- Links a motor shaft to a small toothed end that reaches deep into a gearbox. Torque 40 N m at peak, reversing, without play.
- Distances are ahead of the motor's mounting face.
- Shaft: 1:10 cone, 20 mm at 14 mm ahead, narrowing to 17.7 mm at 37 mm. Behind the cone is a 25 mm shoulder. A 5 × 5 × 16 key is centred at 26 mm and stands 2 mm out of the shaft.
- Toothed end: teeth from 66 to 87 mm, 18.4 mm over the tips; behind them a plain stem, 14.48 mm, ending at 50 mm. It must become one with this part and run true to the shaft.
- An M6 screw passes along the axis into the shaft.
- A depot must be able to pull the part off a stuck cone from the front.
- Runs in gearbox oil. 5,000 a year.

Permanent joining to the teeth and a ground cone point to the usual gear steel, 16MnCr5, turned from bar. The toothed stem is copper-brazed into a 14.5 mm bore, 16 mm deep. At 40 N m the braze sees about 8 MPa. Both are then quenched together, and the cone is ground while the teeth are held, so distortion is taken out.

- The shank runs from 15 to 66 mm ahead. Its rear end stays 1 mm clear of the shaft's shoulder, so the cone always seats first.
- The outside is 28.5 mm, which leaves 2.5 mm of wall over the keyway.
- A 7.5 mm cross hole lies 40.5 mm ahead, its centre 3.5 mm beyond the shaft's nose. With the screw out, a puller's 6 mm pin goes through it: the shaft's nose leaves 7.25 mm of the hole free, and still 6.25 mm if the cone seats 1 mm deeper.
- The 5 mm keyway runs out into the same hole, so the cutting tool needs no groove of its own.

The part in CadQuery (millimetres):

```python
"""Pinion shank. z = 0 is its front end, 66 mm ahead of the motor's mounting face, and z runs back toward the motor. Sizes in _AT, and stations, are distances behind that face, so those ahead of it are negative.

The keyway runs out in the cross hole. With the screw out, a puller's pin goes through that hole, clear of the shaft."""

import cadquery as cq

LEAD_IN = 0.5
SHANK_AT = -66
SHANK_END_AT = -15
SHANK_D, CROSS_HOLE, CROSS_HOLE_AT = 28.5, 7.5, -40.5
STEM_D = 14.5
STEM_END_AT = -50
NOSE_D = 20
NOSE_TAPER = 1 / 10
NOSE_END_AT = -14
NOSE_KEY, NOSE_KEY_AT = (5, 5, 16, 3, 2.3), -26  # DIN 6885: width, height, length, depth in shaft and hub


def nose_r(station):
    """The radius of the cone on which the shank sits."""
    return (NOSE_D - (NOSE_END_AT - station) * NOSE_TAPER) / 2


SHANK_L, STEM_L = SHANK_END_AT - SHANK_AT, STEM_END_AT - SHANK_AT
SHANK_PROFILE = [(SHANK_D / 2 - LEAD_IN, 0), (SHANK_D / 2, LEAD_IN), (SHANK_D / 2, SHANK_L - LEAD_IN), (SHANK_D / 2 - LEAD_IN, SHANK_L)]
SHANK_FRONT_BORE = [(STEM_D / 2 + LEAD_IN, 0), (STEM_D / 2, LEAD_IN), (STEM_D / 2, STEM_L)]
SHANK_REAR_BORE = [(nose_r(SHANK_END_AT) + LEAD_IN, SHANK_L), (nose_r(SHANK_END_AT - LEAD_IN), SHANK_L - LEAD_IN), (nose_r(STEM_END_AT), STEM_L)]
SHANK_KEYWAY_R = nose_r(NOSE_KEY_AT) + NOSE_KEY[-1]

cross_hole = (
    cq.Workplane("YZ", origin=(0, 0, CROSS_HOLE_AT - SHANK_AT))
    .circle(CROSS_HOLE / 2)
    .extrude(SHANK_D, both=True)
)
keyway = (
    cq.Workplane("XY", origin=(0, 0, CROSS_HOLE_AT - SHANK_AT))
    .box(SHANK_KEYWAY_R, NOSE_KEY[0], SHANK_L, centered=(False, True, False))
)

shank = (
    cq.Workplane("XZ")
    .polyline(SHANK_PROFILE + SHANK_REAR_BORE + SHANK_FRONT_BORE[::-1])
    .close()
    .revolve(360, (0, 0, 0), (0, 1, 0))
    .cut(cross_hole)
    .cut(keyway)
)

result = shank
```
